- Cross member at the top of a robot's carriage frame. It holds the guide rollers that run in an overhead rail.
- Datum: the middle of its length, on its centre line.
- Two horizontal tubes, 80 × 80, meet its front face at 320 mm to each side. An 8 mm rib under each runs on beneath this part.
- Roller pads, 120 mm deep, lie on its top from 255 to 515 mm on each side.
- The loaded rollers stand 384 mm from the middle, and push horizontally 117 mm above the centre line.
- Load: 3 kN in all, at worst on one end.
- Caps, 4 mm thick, close both ends against blast grit, flush with the pads.
- Needed: 20 a year.

The rollers push well above the centre line, so the rung is mainly twisted: 3000 N × 0.117 m = 351 N m if one end takes everything. A closed tube suits that. In 120 × 80 × 5 the shear stress is 351 000 / (2 × 115 × 75 × 5) = 4 MPa. An open channel of the same size would twist far more and let the rollers lean.

The 120 mm side lies flat and carries the pads over their full depth. The 80 mm side matches the two tubes in front, so those welds run along flush faces. The loaded rollers stand only 64 mm outside the tubes' middles, so bending is slight.

I saw it square at 1022 mm from S235 tube, which leaves 4 mm at each end for a cap flush with the pads. With the ends closed, hot air needs a way out during welding: one 6 mm hole in the rear wall, halfway along. Left open, it would let in the grit that the caps keep out, so the welder fills it with a spot of weld once all the frame's other welds are cold, before painting.

CAD program (FreeCAD, mm):

```python
"""Top rung. The origin is the centre of one end, 511 mm from the brief's datum; z runs along the tube, x to the rear, y up."""

import FreeCAD as App
import Part
from FreeCAD import Vector

VENT = 6  # in every tube that welding closes
TUBE_WALL = 5
TOP_RUNG_D = 120
TOP_RUNG_H = 80
TOP_RUNG_LENGTH = 1022
RIGHT = Vector(1, 0, 0)


def rounded_bar(w, h, r, length):
    bar = Part.makeBox(w, h, length, Vector(-w / 2, -h / 2, 0))
    return bar.makeFillet(r, [e for e in bar.Edges if e.BoundBox.ZLength > length / 2])


def tube(w, h, wall, length, r=None):
    r = r or 2 * wall
    outside = rounded_bar(w, h, r, length)
    inside = rounded_bar(w - 2 * wall, h - 2 * wall, r - wall, length)
    return outside.cut(inside)


rung = tube(TOP_RUNG_D, TOP_RUNG_H, TUBE_WALL, TOP_RUNG_LENGTH)
vent = Part.makeCylinder(
    VENT / 2,
    3 * TUBE_WALL,
    Vector(TOP_RUNG_D / 2 - 2 * TUBE_WALL, 0, TOP_RUNG_LENGTH / 2),
    RIGHT,
)
rung = rung.cut(vent)  # filled with weld once the frame is cold

result = rung
Part.show(result)
```
